Design the axle that joins a rover's wheel to its gearmotor. Distances are from the wheel's middle plane; the motor is on the minus side.

- Wheel hub, spacers, bearings and collars all have 1/2 inch hexagon bores (12.7 mm, with at least 0.06 mm of play). They fill the axle from -48.6 to +48.6.
- The bearings' inner rings lie from 33.2 to 41.5 on each side.
- Motor shaft: 6 mm, ending at -46, with a flat 2.5 mm from its axis from -60 inward. The motor's boss ends at -62.
- Torque: 2.5 N m for long, 6 N m at stall.
- Wheel load: up to 400 N.
- The wheel must come off with hand tools.
- Twelve a year, used on damp, dusty ground.

Everything on this axle has a hexagon bore, so I start from 12.7 mm hexagon bar and need no keys. With 400 N in the middle of a 75 mm span the bending is 7.5 N m, about 35 MPa at the hexagon's corners. That is little for 7075-T6, which also holds a thread well and weighs a third of steel.

The bar runs from -60 to +50: 2 mm clear of the motor's boss and just past the outer collar. The inner end is bored 6 mm, 18 mm deep, which leaves 4 mm beyond the motor shaft's tip.

Two M4 set screws press on the shaft's flat, at -56.5 and -51, in the short length between collar and end. Each has about 3.4 mm of thread. Loosening them frees the motor.

The corners are turned off at both ends, so that bearings and collars slide on without catching.

CAD program (OpenSCAD, mm):

```openscad
// Axle. Along z; bored for the motor's shaft, with two set screws on its flat.

$fn = 96;

HEX = 12.7;
AXLE_IN = -60;
AXLE_OUT = 50;
AXLE_SCREWS = [-56.5, -51];
MOTOR_SHAFT = 6;
eps = 0.01;

module hexagon(across) {
    circle(d = across / cos(30), $fn = 6);
}

// Turns the hexagon's corners off at both ends.
module shaft_chamfers(z0, z1, shaft = HEX) {
    intersection() {
        children();
        rotate_extrude()
            polygon([
                [0, z0],
                [shaft / 2 - 0.5, z0],
                [shaft / 2 + 2, z0 + 2.5],
                [shaft / 2 + 2, z1 - 2.5],
                [shaft / 2 - 0.5, z1],
                [0, z1]
            ]);
    }
}

difference() {
    shaft_chamfers(AXLE_IN, AXLE_OUT)
        translate([0, 0, AXLE_IN])
            linear_extrude(AXLE_OUT - AXLE_IN)
                hexagon(HEX);

    translate([0, 0, AXLE_IN - eps])
        cylinder(d = MOTOR_SHAFT, h = 18 + eps);

    for (z = AXLE_SCREWS)
        translate([0, -HEX / 2 - eps, z])
            rotate([-90, 0, 0])
                cylinder(d = 4, h = HEX / 2 + eps);
}
```
